A racing drone carries its battery strapped against the underside of a flat plate. Crashes try to slide the pack, and screw heads on the plate could puncture it. A piece is needed between the two.

Measured from the plate's centre, x fore and aft:

- Button heads, 5.7 mm across and 1.65 mm high, project at (±18.4, ±18.4) mm and must stay reachable by key.
- Key holes of 2.8 mm at (±13.5, 0) and (±26, ±10) must stay usable.
- Holes of 6 mm at (±10, ±10) must stay open for screws to drop out.
- The battery is 35 mm wide, lies along x, and is pulled up by a hand-tight strap at x = 0.
- At least 1 mm must remain between battery and screw heads.
- The piece stays on the plate when the battery is changed.
- 500 a year, used outdoors.

The pack needs grip and a standoff from the screw heads. Self-adhesive chloroprene rubber gives both and stays on the plate. At 3 mm thick it holds the battery 3 − 1.65 = 1.35 mm clear before the strap squeezes it. A strap force of 100 N, more than a hand-tight pull should give, puts 100 / 930 = 0.11 MPa on the pad's 930 mm². Solid rubber with a modulus of about 3 MPa then yields 3 × 0.11 / 3 = 0.11 mm, so about 1.2 mm remains of the 1 mm needed. Sponge rubber won't do: it would yield more than the 0.35 mm to spare.

The open holes and screw heads rule out a rectangle, so the outline is a bow tie. It is 48 mm long and about 35 mm wide at its ends, matching the pack, so the battery cannot rock. The 13 mm waist passes between the 6 mm holes, and the slanted sides clear the screw heads by about 0.3 mm.

Two 4.0 mm holes lie over the inner key holes, leaving room for slight misplacement by hand. The ends stop 0.6 mm short of the outer key holes. One stroke of a steel-rule die cuts outline and holes together.

CAD program (CadQuery, mm):

```python
"""Battery pad."""

import cadquery as cq

BATTERY_PAD_T = 3.0  # keeps the battery off the button heads
BRACE_SCREW_X = 13.5
BRACE_HOLES = [(-BRACE_SCREW_X, 0), (BRACE_SCREW_X, 0)]
BATTERY_PAD_QUARTER = [(24, 19.5, 1.5), (11, 6.5, 4)]
BATTERY_PAD_HOLE_D = 4.0  # over the inner key holes


def mirrored_in_y(half):
    """A whole outline from the corners of its +y half."""
    return half + [(x, -y, r) for x, y, r in reversed(half) if y]


def mirrored_in_xy(quarter):
    """A whole outline from the corners of its +x +y quarter."""
    return mirrored_in_y(quarter + [(-x, y, r) for x, y, r in reversed(quarter) if x])


def plate(corners, thickness):
    """A polygonal plate with each corner rounded to its own radius."""
    body = (
        cq.Workplane("XY")
        .polyline([(x, y) for x, y, _ in corners])
        .close()
        .extrude(thickness)
    )
    for x, y, radius in corners:
        if radius:
            corner = cq.selectors.NearestToPointSelector((x, y, thickness / 2))
            body = body.edges("|Z").edges(corner).fillet(radius)
    return body


pad = (
    plate(mirrored_in_xy(BATTERY_PAD_QUARTER), BATTERY_PAD_T)
    .faces(">Z")
    .workplane(origin=(0, 0, 0))
    .pushPoints(BRACE_HOLES)
    .hole(BATTERY_PAD_HOLE_D)
)

result = pad
```
